A 1.4 kg quadcopter stands on two parallel skids. Design one; 200 a year are needed. Datum: skid centre, along its length.

- A leg, 12.7 mm square, butts on it at the centre, leaning 15° from vertical.
- Two flat gussets 12.7 mm apart hold it from the sides, with M2 screws at −25, 0 and 25 mm.
- Shrink sleeves grip the last 42 mm at each end and project 4.5 mm beyond it. They fit a 12.7 mm square section.
- The aircraft's centre of mass is at most 211 mm above the ground and over the skid's centre. It must not tip forward or back on a 20° slope.
- Landing load: 50 N upward on one extreme end.
- Folded, the aircraft goes into a case 240 mm wide along the skid.

Standing on a 20° slope needs at least 211 × tan 20° = 77 mm of skid each way from the centre. At 100 mm it tips at about 25°, and with its sleeves the 200 mm skid measures 209 mm, which leaves 31 mm in the case.

The section is 12.7 mm square 6063-T6 tube with 0.8 mm walls. It fits the gussets and gives the leg a flat seat. A 50 N landing on one end bends it most at the outer gusset screw: 50 × 75 / 142 = 26 MPa, or about 32 MPa at one corner of the section with the leg's lean.

The three 2.2 mm holes go through the side walls, near the middle of the section's height, where they cost little bending strength. Their countersinks are only 0.1 mm, since the small screws bear on the wall itself. The tube is sawn, drilled in a jig and anodised.

The part in CadQuery (millimetres):

```python
"""Skid."""

import cadquery as cq

TUBE = 12.7  # half-inch square tube
TUBE_WALL = 0.8
TUBE_CORNER = 0.4
M2_HOLE = 2.2  # ISO 273 close fit
LEAD_IN = 0.1  # countersink at both mouths of a tube's holes; the gusset screws bear on the wall, so theirs is slight
SKID_LENGTH = 200.0
GUSSET_PITCH = 25.0
SKID_SCREWS = [-GUSSET_PITCH, 0, GUSSET_PITCH]

bore = cq.Workplane("XY").box(SKID_LENGTH, TUBE - 2 * TUBE_WALL, TUBE - 2 * TUBE_WALL)
tube = (
    cq.Workplane("XY")
    .box(SKID_LENGTH, TUBE, TUBE)
    .edges("|X")
    .fillet(TUBE_CORNER)
    .cut(bore)
)
for side in (">Z", "<Z"):
    tube = (
        tube.faces(side)
        .workplane(origin=(0, 0, 0))
        .pushPoints([(x, 0) for x in SKID_SCREWS])
        .cskHole(M2_HOLE, M2_HOLE + 2 * LEAD_IN, 90, depth=TUBE / 2)
    )

result = tube
```
